A drone's side arm folds just outside the body. Design the fixed half of that joint.

Datum: centre of the joint face; z outward along the arm, x toward the hinge pin, y across, in mm.
1. The body's wall, 7 thick, is at z = −88. It has four M6 clearance holes on a 54 circle at 45°, and two 3.7 holes at radius 33.25, at 30° and 183°.
2. Hinge: 8 mm shoulder screw, 40 long, along y at x = 35, z = 0. The moving knuckle spans y = ±13.9.
3. Latch: 8 thick, on a 6 mm shoulder screw, 20 long, at x = −35, z = −12. A 5 mm safety pin crosses at x = −35, z = −24. A 6 mm spring, seated at x = −22, z = −32, pushes the latch toward −x. The shut latch rests its heel on the fixed half at x = −25.2, from z = −4.5 to −1.5.
4. The moving half has a 70 mm collar.
5. A 12.6 mm loom and an 8 mm hose pass through.
6. The rotor lifts 255 N at z = 735, 14° off the y axis.
7. Outdoors, wet; 4,000 a year.

Bending sets the neck. Just inboard of the joint, at z = −47, the moment is 255 × 0.782 = 199 N·m. A 48 mm neck with a 3 mm wall sees about 44 MPa, well under the 160 MPa at which A380 yields, and leaves a bore of about 40 mm for loom and hose.

The foot widens to 70 mm so that the screws sit on the 54 mm circle. The most loaded one then takes about 1.9 kN. Two cast pegs locate and clock the root on the wall.

Die casting forms the lugs, the collar and its cored pockets together; the ribs between the pockets carry the joint's thrust. Draft would leave the lug cheeks out of square, so they are cast with stock and milled. The hinge and latch holes are reamed. A flat milled in the same set-up gives the latch a stop.

The part in build123d (millimetres):

```python
"""Side root."""

from math import cos, hypot, radians, sin, tan
from typing import NamedTuple
from build123d import *

SIDE_ROOT = 88
ROOT_BASE_D, ROOT_PCD, COLLAR_D, COLLAR_FLAT, WAIST_D = 70, 54, 70, 25, 48
HINGE_X = 35
KNUCKLE_R = 9.5
HINGE_D = 8
CLEVIS_Y = (4.2, 9.8)
FORK_Y = (14.1, 19.9)
MILLED_X = 25.2
LATCH_Z = 12
LATCH_PIN = 6
LATCH_T = 8
SPRING_Z = -32
SPRING_SEATS = (22, 41)
SPRING_BORE = 6.4
SAFETY_Z = -24
SAFETY_D = 5
ROOT_PEGS, PEG_R, PEG_D = (30, 183), 33.25, 3.4


def slope(angle):
    return tan(radians(angle))


def polar(radius, angle):
    return radius * cos(radians(angle)), radius * sin(radians(angle))


def circle_of(diameter, count, start=0):
    return [polar(diameter / 2, start + 360 * k / count) for k in range(count)]


def corners(x0, x1, y0, y1):
    return [(x0, y0), (x1, y0), (x1, y1), (x0, y1)]


def block(x0, x1, y0, y1, z0, z1):
    return Solid.make_box(abs(x1 - x0), abs(y1 - y0), abs(z1 - z0), Plane((min(x0, x1), min(y0, y1), min(z0, z1))))


def rod(start, end, diameter):
    way = Vector(end) - Vector(start)
    return Solid.make_cylinder(diameter / 2, way.length, Plane(start, z_dir=way))


def post(x, y, diameter, z0, z1, draft=1.0):
    """A boss or cored hole: that diameter at z0, drafted toward z1."""
    high = abs(z1 - z0)
    return Solid.make_cone(diameter / 2, diameter / 2 - high * slope(draft), high, Plane((x, y, z0), z_dir=(0, 0, z1 - z0)))


def inset(points, by):
    """An anticlockwise outline with each side moved inward; by is one size, or one for each side."""
    by = by if isinstance(by, list) else [by] * len(points)
    lines = []
    for (x0, y0), (x1, y1), step in zip(points, points[1:] + points[:1], by):
        long = hypot(x1 - x0, y1 - y0)
        a, b = (y1 - y0) / long, (x0 - x1) / long
        lines.append((a, b, a * x0 + b * y0 - step))
    return [((c * e - b * f) / (a * e - b * d), (a * f - c * d) / (a * e - b * d)) for (a, b, c), (d, e, f) in zip(lines[-1:] + lines, lines)]


def outline(points, z=0, radius=0):
    wire = Wire.make_polygon([(x, y, z) for x, y in points])
    if radius:
        face = Face(wire)
        wire = face.fillet_2d(radius, face.vertices()).outer_wire()
    return wire


def drafted(points, z0, z1, draft=1.0, radius=0):
    """The outline at z0, drawn to z1 with draft: one angle, or one for each side."""
    by = [abs(z1 - z0) * slope(a) for a in (draft if isinstance(draft, list) else [draft] * len(points))]
    return Solid.make_loft([outline(points, z0, radius), outline(inset(points, by), z1, radius)], ruled=True)


def turned(profile):
    """(radius, z) points revolved about Z."""
    return Solid.revolve(Face(Wire.make_polygon([(r, 0, z) for r, z in profile])), 360, Axis.Z)


class Bore(NamedTuple):
    """A machined hole. kind: "drill", "flat" (flat bottom), "ream" or "tap"; thread: the length of a blind thread."""
    at: tuple
    along: tuple
    d: float
    depth: float
    kind: str = "drill"
    thread: float = 0


PITCH = {3: 0.5, 4: 0.7, 5: 0.8, 6: 1.0, 10: 1.0}
UP = (0, 0, 1)


def bores(holes):
    solids = []
    for at, along, d, depth, kind, thread in holes:
        profile = [(d / 2, thread), ((d - PITCH[d]) / 2, thread), ((d - PITCH[d]) / 2, depth - 0.3 * (d - PITCH[d]))] if thread else [(d / 2, depth)]
        solids.append(facing(at, along) * turned([(0, 0), (d / 2, 0), *profile, (0, depth)]))
    return solids


def facing(at, way):
    return Plane(Vector(at), z_dir=Vector(way)).location


def drilled(blank, holes, *cuts):
    with BuildPart() as piece:
        add(blank)
        for cut in cuts:
            add(cut, mode=Mode.SUBTRACT)
        for kind in ("flat", "drill", "ream", "tap"):
            if some := [hole for hole in holes if hole.kind == kind]:
                add(bores(some), mode=Mode.SUBTRACT)
    return piece.part


def lugs(eye, radius, web, inner, outer):
    """A pair of lugs between y = inner and outer, cast with drafted machining stock on both cheeks."""
    out = 1 if eye[0] > 0 else -1
    free_end = 1 if web[0][1] + web[-1][1] < 0 else -1
    with BuildPart() as pair:
        with BuildSketch(Plane.XZ):
            with Locations(eye):
                Circle(radius)
            Polygon(*(web if out * free_end < 0 else web[::-1]), align=None)
        extrude(amount=-outer - 2)
        for y, cheek in ((inner - 0.25, -1), (outer + 0.25, 1)):
            split(bisect_by=Plane((out * 49, y, free_end * 9), z_dir=(out * slope(0.9), cheek, free_end * slope(0.7))), keep=Keep.BOTTOM)
        mirror(about=Plane.XZ)
    return pair.part


def cheek_cuts(lug_sizes, z0, z1):
    """What the mill takes off the lugs: (side, inner, outer) for each pair."""
    cuts = []
    for side, inner, outer in lug_sizes:
        cuts += [block(side * MILLED_X, side * 50, y0, y1, z0, z1) for y0, y1 in ((-inner, inner), (outer, outer + 6), (-outer - 6, -outer))]
    return cuts


ROOT_CHEEKS = (-38, 14)
ROOT_LUGS = [(1, *FORK_Y), (-1, *CLEVIS_Y)]


def collar_pockets(way):
    """Cored from the joint face, which lies at z = 0; way: the side that the casting is on. The ribs between them take the thrust's moment."""
    groove = turned([(25.3, 0), (31, 0), (30.5, 6 * way), (25.8, 13.5 * way)])
    return [(groove & drafted(corners(*span, *reach), 0, 15 * way, 2, 3)).solid() for span in ((-20.6, -10.5), (-5, 5), (10.5, 20.6)) for reach in ((-40, -16.5), (16.5, 40))]


def root_casting(long):
    base, waist, collar = ROOT_BASE_D / 2, WAIST_D / 2, COLLAR_D / 2
    skin = [(0, -long), (base, -long), (base, 12 - long), (29, 27 - long), (waist, -47), (waist, -1), (0, -1)]
    fork = lugs((HINGE_X, 0), KNUCKLE_R, [(10, -0.5), (HINGE_X, -0.5), (HINGE_X + 6, -7.2), (10, -30)], *FORK_Y)
    clevis = lugs((-HINGE_X, -LATCH_Z), 7, [(-15, -3), (-HINGE_X, -5.1), (-HINGE_X - 6.9, -12.5), (-HINGE_X - 6, SAFETY_Z - 2), (-HINGE_X - 2, SAFETY_Z - 6), (-15, -36)], *CLEVIS_Y)
    with BuildPart() as room:
        add(turned([(0, -long), (base - 3.5, -long), (base - 3.9, 12 - long), (25.6, 26 - long), (21, -48), (19.9, -3), (20.1, -1), (21, 0), (0, 0)]))
        boss = drafted(corners(ROOT_PCD / 2 - 5, 45, -5, 5), -long, -48, [-1.4, 0, -1.4, -0.7], 4.7)
        add([Rot(0, 0, turn) * boss for turn in range(45, 360, 90)], mode=Mode.SUBTRACT)
    with BuildPart() as root:
        add(turned([(0, -38), (waist - 0.3, -38), (waist + 2.4, -20), (collar, -7), (collar, 0), (0, 0)]))
        Box(2 * COLLAR_FLAT, 100, 100, mode=Mode.INTERSECT)
        add([turned(skin), fork, clevis])
        add(block(-MILLED_X - 0.4, -waist, -LATCH_T / 2, LATCH_T / 2, -6, -1.2))  # milled with the cheeks, for the latch's heel
        add([room.part, *collar_pockets(-1)], mode=Mode.SUBTRACT)
        add([post(x, y, 4.4, -long, 16 - long, 1.5) for x, y in circle_of(ROOT_PCD, 4, 45)], mode=Mode.SUBTRACT)
        add([post(*polar(PEG_R, turn), PEG_D, -long, -long - 3, 5) for turn in ROOT_PEGS])  # they locate and clock it on the body's wall
    return root.part


def cross_bore(x, z, d, half):
    return Bore((x, half, z), (0, -1, 0), d, 2 * half + 4, "ream")


def root_holes(long):
    holes = [Bore((x, y, -long), UP, 6, 19, "tap", 15) for x, y in circle_of(ROOT_PCD, 4, 45)]
    return holes + [cross_bore(HINGE_X, 0, HINGE_D + 0.03, FORK_Y[1]), cross_bore(-HINGE_X, -LATCH_Z, LATCH_PIN + 0.02, CLEVIS_Y[1]),
                    cross_bore(-HINGE_X, SAFETY_Z, SAFETY_D + 0.1, CLEVIS_Y[1])._replace(kind="drill")]


long = SIDE_ROOT

spring_seat = rod((-SPRING_SEATS[0], 0, SPRING_Z), (-WAIST_D, 0, SPRING_Z), SPRING_BORE)

result = drilled(root_casting(long), root_holes(long), cheek_cuts(ROOT_LUGS, *ROOT_CHEEKS), spring_seat)
```
